Four posts hold the two decks of a small quadcopter 24 mm apart. Each takes an M2 screw on its axis from either end, reaching up to 4.8 mm in, and must let the decks be taken off and refitted many times. A plastic sleeve 6 mm in outside diameter, bored to suit the post, is pushed over its full length and needs a wall of its own. In a hard landing the battery above presses about 35 N into a post. We use 1,200 a year, outdoors, and every gram counts.

Repeated screwing calls for metal threads, and low mass for aluminium. I turn the post from 6061-T6 bar, 3.5 mm in diameter and 24 mm long, and anodise it black.

The diameter is a compromise between two walls. Round the M2 thread it leaves 0.75 mm of metal, and inside the 6 mm sleeve it leaves 1.25 mm a side for plastic and clearance. The landing load is small: 35 N over the 6.5 mm² round the thread is about 5 MPa.

Each end is threaded 6 mm deep, past the longest screw's 4.8 mm, over a pilot hole 7.2 mm deep that gives the tap room to run out. The middle 9.6 mm stays solid. A 0.2 mm chamfer on the rims takes off the burr and helps the sleeve start.

CAD program (build123d, mm):

```python
"""Standoff."""

from build123d import *

STANDOFF_D, STANDOFF_L, STANDOFF_CHAMFER, STANDOFF_THREAD, STANDOFF_PILOT = 3.5, 24, 0.2, 6, 7.2
M2 = 2
M2_PITCH = 0.4
LOW = (Align.CENTER, Align.CENTER, Align.MIN)

with BuildPart() as standoff:
    Cylinder(STANDOFF_D / 2, STANDOFF_L, align=LOW)
    chamfer(standoff.edges().filter_by(GeomType.CIRCLE), STANDOFF_CHAMFER)
    with Locations(Pos(0, 0, STANDOFF_L), Rot(180, 0, 0)):
        Hole(M2 / 2, STANDOFF_THREAD)
        Hole((M2 - M2_PITCH) / 2, STANDOFF_PILOT)

result = standoff.part
```
